Design the gear housing for a robot's elbow joint. It joins reducer, motor and elbow, and keeps the grease in.

Datum: the face on which the reducer lies, on the joint's axis; z toward the motor.
- Reducer: 181 mm across, 150 mm pilot, twelve M8 on a 166 mm circle.
- Its centre wheel, 123 mm across, turns on a 45 × 58 × 7 bearing at z 50.
- Motor: face at z 75, 75 mm off axis, 80 mm square, 70 mm pilot, four M5 on a 90 mm circle. Its pinion is 33 mm across the teeth.
- Elbow: face at z 75, five M8 on a 208 mm circle, two 8 mm dowels.
- A 36 mm cable tube passes through, in a 36 × 47 × 7 shaft seal.
- An end-stop block sits at z 0, 101 mm off axis: two M8, one 10 mm dowel.
- A harness bracket sits at z 75, on the side away from the motor: two M4, 24 mm apart, on a line 52 mm from the axis.
- Lower arm: its rim at z 23 has a 6 mm notch. At the joint's zero a blade gauge lies in it and in a notch of the housing, on the motor's side.
- Up to z 23 the housing turns inside a 237 mm recess.
- Torque: 662 N m peak, about 1.2 kN m in a stop blow.
- Yearly need: 200.

Every seat here must be concentric or parallel with the others, while the space between them is only a grease chamber. A sand casting in A356, milled from both sides, suits that at 200 a year.

The outside steps at z 25: about 227 mm below it, to turn in the recess, and 250 mm above. Five 22 mm bosses carry long M8 screws right through to the elbow. At 20 kN each they hold 5 × 20 × 0.15 × 0.104 = 1.56 kN m by friction, more than the stop blow.

The tight spot is the pinion's bore. It passes between two of the reducer's tapped holes, so I make it 34 mm: 0.5 mm clear of the teeth, with 1.1 mm of metal left to each thread. Behind the motor the elbow face is widened, so that it still seals there.

The bearing's seat is 0.5 mm longer than the bearing, because the reducer already locates the wheel. Two M8 grease ports open on the motor's side. The harness bracket's two M4 holes also go through into the grease, so their screws are set with anaerobic thread locker, which seals them.

The part in CadQuery (millimetres):

```python
"""J3 housing."""

import math
import cadquery as cq

WALL, DRAFT, LEAD = 6, 1.2, 0.5  # cast wall; draft; lead-in chamfer
SLOPE = math.tan(math.radians(DRAFT))
SLIP = 0.03
PITCH = {3: 0.5, 4: 0.7, 5: 0.8, 6: 1, 8: 1.25, 10: 1.5, 12: 1.75}
TAP_DRILL = {3: 2.5, 4: 3.3, 5: 4.2, 6: 5, 8: 6.8, 10: 8.5, 12: 10.2}
CLEARANCE = {3: 3.4, 4: 4.5, 5: 5.5, 6: 6.6, 8: 9, 10: 11, 12: 13.5, 16: 18}
COUNTERBORE = {3: 6.5, 4: 8, 5: 9.5, 6: 11, 8: 14.5, 10: 18, 16: 33}
GLAND = {1.5: (2.1, 1.15), 2: (2.8, 1.5)}  # O-ring cord: width and depth of its groove
DOWEL_D, DOWELS = 8, {4: 12, 6: 16, 8: 20, 10: 30}  # ISO 2338: the length of each size
CENTRE = ((0, 0),)


def polar(r, angle):
    return r * math.cos(math.radians(angle)), r * math.sin(math.radians(angle))


def circle_of(d, count, first=0):
    return tuple(polar(d / 2, first + k * 360 / count) for k in range(count))


LARGE_MARK = 6
MOTOR_SQUARE, MOTOR_PILOT, MOTOR_PILOT_HEIGHT, MOTOR_PCD, MOTOR_SCREW = 80, 70, 4, 90, 5
MODULE = 1.5
PINION_TEETH = 20
HOUSING_HEIGHT, CASE_SPIGOT, BOLT_RING_HEIGHT, HOUSING_PLATE, TOWER_PLATE = 75, 10, 31, 8, 18
BEARING_Z = 50
SEAL_LIP = 4
BEARING_FLOAT = 0.5
GREASE_PORT = 8

HUB_TEETH = 80
BEARING_D, BEARING_WIDTH = 58, 7
TUBE_D, SEAL_D = 36, 47
PINION_WAY = 34  # bore round the pinion; at J3 it passes between two taps of the reducer's case
OFFSET = MODULE * (HUB_TEETH + PINION_TEETH) / 2

CASE_PILOT = 150
CASE_BOLTS = (8, 12, 166)  # size, count, circle
MOUNT = (8, 5, 208)  # screws of the gear housing: size, count, circle
BARREL_D, J3_STEP_D, J3_STEP = 250, 228, 25
MOUNT_BOSS = 22
MOUNT_SINK = 9
J3_LAND, J3_LAND_D = (40, 112), 266  # widens the J3 housing's sealing face behind the motor
BRACKET_SPOTS = ((-52, 12), (-52, -12))
STOP_R, STOP_SCREW, STOP_DOWEL = 101, 8, 10
STOP_SPOTS = ((STOP_R, -13.5), (STOP_R, 13.5))

case_spots = circle_of(CASE_BOLTS[2], CASE_BOLTS[1], 180 / CASE_BOLTS[1])
mount_spots = circle_of(MOUNT[2], MOUNT[1], 180 / MOUNT[1])
dowel_spots = tuple(polar(MOUNT[2] / 2, way * 720 / MOUNT[1]) for way in (1, -1))
motor_spots = tuple((OFFSET + x, y) for x, y in circle_of(MOTOR_PCD, 4, 45))


def turn(*profile):
    """Revolves an outline of (radius, z) or (radius, z, corner radius) about z."""
    points = [p[:2] for p in profile]
    outline = cq.Sketch().polygon([*points, points[0]])
    for x, y, radius in (p for p in profile if len(p) == 3):
        outline = outline.reset().vertices(cq.selectors.NearestToPointSelector((x, y, 0))).fillet(radius)
    return cq.Workplane("XZ").placeSketch(outline.reset()).revolve(360, (0, 0, 0), (0, 1, 0))


def rounded(width, height, radius, x):
    return cq.Sketch().push([(x, 0)]).rect(width, height).reset().vertices().fillet(radius).reset()


def cast_block(outline, d, z):
    """A drafted block from z to the top of the housing, kept within a circle."""
    outline = outline.circle(d / 2, mode="i").reset().clean()
    return cq.Workplane("XY", origin=(0, 0, z)).placeSketch(outline).extrude(HOUSING_HEIGHT - z, taper=DRAFT)


def rod(d, z0, z1, spots=CENTRE):
    """Round bosses or holes from z0 to z1."""
    return cq.Workplane("XY", origin=(0, 0, z0)).pushPoints(spots).circle(d / 2).extrude(z1 - z0)


def tap(d, z0, z1, spots):
    """Threaded holes; the drill goes past the thread."""
    beyond = math.copysign(3 * PITCH[d], z1 - z0)
    return rod(d, z0, z1, spots).union(rod(TAP_DRILL[d], z0, z1 + beyond, spots))


def ream(d, z0, z1, spots):
    """Dowel holes; the drill goes past the reamed length."""
    beyond = math.copysign(0.6, z1 - z0)
    return rod(d, z0, z1, spots).union(rod(d - 0.2, z0, z1 + beyond, spots))


# A gear housing: bolt ring, cup, outer wall, and the tower under the motor
top, outer = HOUSING_HEIGHT, BARREL_D / 2
cup, tower, foot = MODULE * HUB_TEETH / 2 + 13, MOTOR_SQUARE + 6, J3_STEP + 2
lip = outer - (top - J3_STEP) * SLOPE
housing = turn(
    (0, 0), (J3_STEP_D / 2 - 0.6, 0), (J3_STEP_D / 2, J3_STEP), (outer, J3_STEP), (lip, top), (lip - WALL, top),
    (lip - WALL - 1, BOLT_RING_HEIGHT, 3), (cup + 1.5, BOLT_RING_HEIGHT + 8, 6), (cup, top), (0, top),
)

boss = cast_block(rounded(60, MOUNT_BOSS, MOUNT_BOSS / 2 - 1, MOUNT[2] / 2 + 30 - MOUNT_BOSS / 2), 2 * outer - 4, foot)
for x, y in mount_spots + dowel_spots:
    housing = housing.union(boss.rotate((0, 0, 0), (0, 0, 1), math.degrees(math.atan2(y, x))))
housing = housing.union(cast_block(rounded(tower + 40, tower, 13, OFFSET + 20), 2 * outer - 4, foot))
housing = housing.union(cast_block(rounded(*J3_LAND, 6, outer), J3_LAND_D, J3_STEP))

# The room inside
roof = HOUSING_HEIGHT - HOUSING_PLATE
mouth, chamber, hub_boss = CASE_PILOT / 2 - 6, MODULE * HUB_TEETH / 2 + 7, BEARING_D / 2 + 7
room = turn(
    (0, 0), (mouth, 0), (mouth, BOLT_RING_HEIGHT - 13, 4), (chamber, BOLT_RING_HEIGHT - 5, 3), (chamber, roof, 4), (hub_boss, roof, 3),
    (hub_boss, BEARING_Z), (TUBE_D / 2 - 2, BEARING_Z), (TUBE_D / 2 - 2, top), (0, top),
)
motor_room = (
    cq.Workplane("XY", origin=(0, 0, BOLT_RING_HEIGHT))
    .placeSketch(rounded(60, MOTOR_SQUARE - 14, 16, 1.5 * OFFSET - 30))
    .extrude(HOUSING_HEIGHT - TOWER_PLATE - BOLT_RING_HEIGHT)
)
room = room.union(motor_room).cut(rod(3 * MOTOR_SCREW, BOLT_RING_HEIGHT + 14, roof + 1, motor_spots))
housing = housing.cut(room)

# Case pilot
pilot_r = CASE_PILOT / 2 + SLIP
housing = housing.cut(turn((0, 0), (pilot_r + LEAD, 0), (pilot_r, LEAD), (pilot_r, CASE_SPIGOT + 1), (0, CASE_SPIGOT + 1)))

# Bearing seat, relief, seal seat and tube way
bearing_r, relief_r, seal_r, tube_r = (BEARING_D + SLIP) / 2, (BEARING_D - 5) / 2, SEAL_D / 2, (TUBE_D + 3) / 2
bearing_top = BEARING_Z + BEARING_WIDTH + BEARING_FLOAT
seal_z = bearing_top + 1.5
housing = housing.cut(turn(
    (0, BEARING_Z), (bearing_r + LEAD, BEARING_Z), (bearing_r, BEARING_Z + LEAD), (bearing_r, bearing_top),
    (relief_r, bearing_top), (relief_r, seal_z),
    (seal_r + LEAD, seal_z), (seal_r, seal_z + LEAD), (seal_r, top - SEAL_LIP),
    (tube_r, top - SEAL_LIP), (tube_r, top), (0, top),
))

# Case taps and mount
housing = housing.cut(tap(CASE_BOLTS[0], 0, 2 * CASE_BOLTS[0] + 1, case_spots))
housing = housing.cut(rod(CLEARANCE[MOUNT[0]], 0, top, mount_spots))
housing = housing.cut(rod(COUNTERBORE[MOUNT[0]], 0, MOUNT_SINK, mount_spots))

# Motor pilot, gland, pinion way and taps
shaft = ((OFFSET, 0),)
pilot_floor = top - MOTOR_PILOT_HEIGHT - 1
housing = housing.cut(rod(MOTOR_PILOT, top, pilot_floor, shaft))
housing = housing.cut(rod(MOTOR_PILOT + 2 * GLAND[1.5][0], top, top - GLAND[1.5][1], shaft))
housing = housing.cut(rod(PINION_WAY, pilot_floor, CASE_SPIGOT, shaft))
housing = housing.cut(tap(MOTOR_SCREW, top, top - 1.5 * MOTOR_SCREW - 4.5, motor_spots))

# Grease ports, bracket taps and dowels
housing = housing.cut(rod(GREASE_PORT, top, roof, circle_of(BEARING_D + 46, 2, 90)))
housing = housing.cut(rod(4, top, roof, BRACKET_SPOTS))
housing = housing.cut(ream(DOWEL_D, top, top - DOWELS[DOWEL_D] / 2, dowel_spots))

# Stop taps and stop dowel
housing = housing.cut(tap(STOP_SCREW, 0, 22.5, STOP_SPOTS))
housing = housing.cut(ream(STOP_DOWEL, 0, DOWELS[STOP_DOWEL] / 2, ((STOP_R, 0),)))

# Zero mark: a radial notch between two radii
mark_start, mark_end, mark_depth = 121, 138, 1.5
zero_mark = (
    cq.Workplane("XY", origin=((mark_start + mark_end) / 2, 0, J3_STEP - 1))
    .slot2D(mark_end - mark_start + LARGE_MARK, LARGE_MARK)
    .extrude(mark_depth + 1)
)
housing = housing.cut(zero_mark)

result = housing
```
